Cross bar for the prop that holds up a deck chair's back. It joins two swinging arms and rests by its own weight in notches on two seat rails. Positions are measured from its mid-length.

- Arms: 22 mm thick, inner faces at ±273 mm, each with a 20 mm through hole. The bar must hold them parallel and at that spacing.
- A 3.5 mm screw runs in along each arm's centre line, crossing the hole's axis at ±284 mm.
- Seat rails: 22 mm thick, centred at ±234 mm. Their notches are 15 mm deep, with a round floor of 12.5 mm radius that meets a square wall at the rear and runs out in a 15° ramp at the front.
- Each arm pushes with 570 N square to the bar, 830 N at proof; the rails push back.
- The bar must not project beyond the arms' outer faces.
- It is lifted out and dropped in by hand, outdoors, often wet.
- Quantity: 2,000 a year.

A round bar drops into a round-floored notch at any angle of the arms, so I start from beech dowel. At 24 mm it is 1 mm smaller than the floor's 25 mm round, so it beds there without jamming. Between the rails it carries 570 N × 50 mm = 28 N m, which is 21 MPa, or 31 MPa at proof; damp beech breaks at about 65 MPa.

The ends are turned down to 19.9 mm for the arms' holes. This leaves a 2 mm shoulder at ±273 mm, which sets the arms' spacing without a jig. The tenons run through the full 22 mm of each arm for the longest glue joint, and end flush at 590 mm overall. Their tips are chamfered 0.5 mm.

A 2.5 mm pilot hole crosses each tenon at its middle for the locking screw. Both holes are drilled in one jig so that they are parallel, because the screws then line up the two arms with each other.

CAD program (CadQuery, mm):

```python
"""Prop bar."""

import cadquery as cq

RAIL_T = 22
WIDTH = 590
PROP_SPAN = WIDTH - 2 * RAIL_T
PILOT_D = 2.5
PROP_BAR_D = 24
PEG_D, PEG_PLAY, PEG_CHAMFER = 20, 0.1, 0.5  # the bar's round tenons pass right through the arms, each locked by a screw from the arm's end

bar = (
    cq.Workplane("XY")
    .cylinder(WIDTH, (PEG_D - PEG_PLAY) / 2)
    .faces("|Z")
    .edges()
    .chamfer(PEG_CHAMFER)
    .union(cq.Workplane("XY").cylinder(PROP_SPAN, PROP_BAR_D / 2))
)

pilots = (
    cq.Workplane("YZ")
    .pushPoints([(0, side * (WIDTH - RAIL_T) / 2) for side in (-1, 1)])
    .circle(PILOT_D / 2)
    .extrude(PROP_BAR_D, both=True)
)

result = bar.cut(pilots)
```
